Two machine cabinets stand side by side and pass small parts across the gap. They arrive separately, and this part holds them in line once they are docked.

- The gap is 180 mm wide. Datum is its middle.
- Each cabinet has a level steel lug at the same height, with its hole line 60 mm from the datum.
- On each line there are two M8 threads, 24 mm either side of a reamed 6 mm hole.
- It is fitted from above and may be taken off again when the cell is moved.
- Someone may bump a cabinet with 1,000 N. One cabinet also shakes lightly at 50 Hz.
- 40 a year: two to each pair of cabinets, 375 mm apart.

Each plate has one 6 mm dowel to a cabinet. Together the two plates fix the cabinets' distance and keep them parallel, but the dowels alone don't fix them sideways: the plates can swing like two links. The screws have 0.5 mm of play at 24 mm from the dowel, which is 120 x 0.5 / 24 = 2.5 mm sideways. So line the cabinets up where the parts cross, each time they are docked, and only then tighten the screws, to 16 N m.

Four M8 screws hold each plate down against the shaking, and their grip holds the line. At 10 kN a screw and a low friction of 0.1, the two at each end resist turning with 2 x 10,000 x 0.1 x 0.024 = 48 N m. A sideways bump of 1,000 N puts 500 N on each plate, and 500 x 0.06 = 30 N m on each end. The screw holes are 9 mm, so that they never fight the dowels.

The plate is S235, 160 x 80 x 8 mm. At 160 mm it leaves 10 mm to each cabinet, enough to drop it in. The 80 mm width puts 16 mm of steel outside each screw's centre.

If one dowel took the whole bump, its shear would be 1,000 / 28.3 = 35 N/mm², and the plate would bear 1,000 / (6 x 8) = 21 N/mm². The outline and screw holes are laser-cut. The dowel holes are reamed, 120 mm apart, because a laser-cut hole isn't round enough to locate on. The plate is symmetrical, so it fits either way round.

The part in build123d (millimetres):

```python
"""Tie plate. Joins two docked cabinets, and lies on their lugs at z = 0."""

from build123d import *

UP, DOWN = Vector(0, 0, 1), Vector(0, 0, -1)
RIGHT = Vector(1, 0, 0)
BACK = Vector(0, 1, 0)
ORIGIN = [(0, 0, 0)]
CUT = Mode.SUBTRACT
CLEAR = {3: 3.4, 4: 4.5, 5: 5.5, 6: 6.6, 8: 9, 10: 11, 12: 13.5, 16: 17}
TIE_W = 80
TIE_T = 8
TIE_INSET = 30
TIE_SCREWS = (-24, 24)
FEEDER = 900
FEEDER_X = -1080
FEEDER_GAP = -FEEDER_X - FEEDER


def at(origin, z=UP, x=None):
    """A place with its z axis, and if it matters its x axis, along the given ways."""
    return Plane(origin, x_dir=x or (BACK if abs(Vector(z).X) > 0.9 else RIGHT), z_dir=z).location


def row(count, pitch):
    return [(k - (count - 1) / 2) * pitch for k in range(count)]


def block(x, y, z, mode=Mode.ADD, corner=0):
    """A block; each size is (from, to) or a centred length. corner rounds the edges along z."""
    (x0, x1), (y0, y1), (z0, z1) = [s if isinstance(s, tuple) else (-s / 2, s / 2) for s in (x, y, z)]
    with BuildSketch(Plane.XY.offset(z0)) as plan:
        with Locations(((x0 + x1) / 2, (y0 + y1) / 2)):
            if corner:
                RectangleRounded(x1 - x0, y1 - y0, corner)
            else:
                Rectangle(x1 - x0, y1 - y0)
    extrude(plan.sketch, z1 - z0, mode=mode)


def rod(d, length, points=ORIGIN, way=UP, mode=Mode.ADD):
    with Locations(*[at(p, way) for p in points]):
        Cylinder(d / 2, length, align=(Align.CENTER, Align.CENTER, Align.MIN), mode=mode)


def drill(d, depth, points=ORIGIN, way=DOWN):
    """Plain holes; at a thread's diameter, holes that are tapped right through."""
    rod(d, depth, points, way, CUT)


with BuildPart() as part:
    ends = row(2, FEEDER_GAP - 2 * TIE_INSET)
    block(FEEDER_GAP - 20, TIE_W, (0, TIE_T), corner=4)
    drill(CLEAR[8], TIE_T, [(x, y, 0) for x in ends for y in TIE_SCREWS], UP)
    drill(6, TIE_T, [(x, 0, 0) for x in ends], UP)  # reamed

result = part.part
```
